- Purpose: hold a forward-looking ultrasonic module on the mast of a lawn robot, so that it stops for obstacles.
- Datum: the middle of the module's back, z up.
- Module: board 45 x 20 mm, with 2 mm screw holes at ±20.3 mm, 7.8 mm below the middle. A four-way plug, 10 mm wide, hangs from its lower edge just behind the board, down to z -25.
- Mast post: vertical, 8 mm wide. Two 2.9 mm tapping screws enter its front face at z -12 and -22.
- Above, a boom leaves the post's front face with its underside at z 5 and rises forward at 37°. A camera ribbon runs along it, so leave at least 10 mm over the board's top edge.
- Load: the module's 10 g and the tug of its wires. Outdoor use, one robot a year.

The boom sets the reach. Right at the post, the board's top edge would run into it. With the board 24 mm forward, the boom's underside is at 5 + 24 × tan 37° = 23 mm, which leaves 13 mm above the board.

PETG is ample for a 10 g module. Two 3 mm cheeks join a 3 mm foot on the post to the bars behind the board. The 12 mm between the cheeks gives the plug room to hang, and lets a screwdriver through to both post screws before the module goes on.

The bars are 6 mm deep and 6 mm high, with 1.7 mm pilots for the module's two lower holes. That is enough for so light a board, and nothing stands behind its upper half. Foot, cheeks and bars all end at the same height on top, so the holder prints upside down on one flat face. The cheeks deepen towards the foot to reach the lower screw.

The model, in FreeCAD:

```python
"""Front holder. Origin in the middle of the module's back; the post's face is FRONT_REACH aft."""

import FreeCAD as App
import Part
from FreeCAD import Vector

AFT = Vector(1, 0, 0)
SIDES = (-1, 1)
M3_CLEAR = 3.4
PILOT_2_0 = 1.7
SONAR_L = 45
SONAR_W = 20
SONAR_HOLE_X = 20.3
SONAR_HOLE_Y = 7.8
FRONT_REACH = 24
FRONT_FOOT, FRONT_CHEEK, FRONT_SCREW_Z = (-28, -5), 3, (-22, -12)  # below the module's middle


def section(*points):
    """A closed outline on the XZ plane; its points are (x, z)."""
    corners = [Vector(x, 0, z) for x, z in points]
    return Part.Face(Part.makePolygon(corners + corners[:1]))


low, high = FRONT_FOOT
way, bar = 12, -SONAR_W / 2 - 1  # room for the plug; the bar's lower edge
width = way + 2 * FRONT_CHEEK

foot = Part.makeBox(FRONT_CHEEK, width, high - low, Vector(FRONT_REACH - FRONT_CHEEK, -width / 2, low))
cheeks = section((0, high), (0, low + 10), (FRONT_REACH - 8, low + 10), (FRONT_REACH, low + 2), (FRONT_REACH, high))
cheeks = cheeks.translated(Vector(0, -width / 2, 0)).extrude(Vector(0, width, 0))
crossbar = Part.makeBox(6, SONAR_L + 1, high - bar, Vector(0, -(SONAR_L + 1) / 2, bar))
holder = foot.multiFuse([cheeks, crossbar]).removeSplitter()

holder = holder.cut(Part.makeBox(FRONT_REACH - FRONT_CHEEK, way, -2 * low, Vector(0, -way / 2, low)))
for s in SIDES:
    holder = holder.cut(Part.makeCylinder(PILOT_2_0 / 2, FRONT_REACH + 2, Vector(-1, s * SONAR_HOLE_X, -SONAR_HOLE_Y), AFT))
for z in FRONT_SCREW_Z:
    holder = holder.cut(Part.makeCylinder(M3_CLEAR / 2, FRONT_REACH + 2, Vector(-1, 0, z), AFT))

result = holder.removeSplitter()
Part.show(result)
```
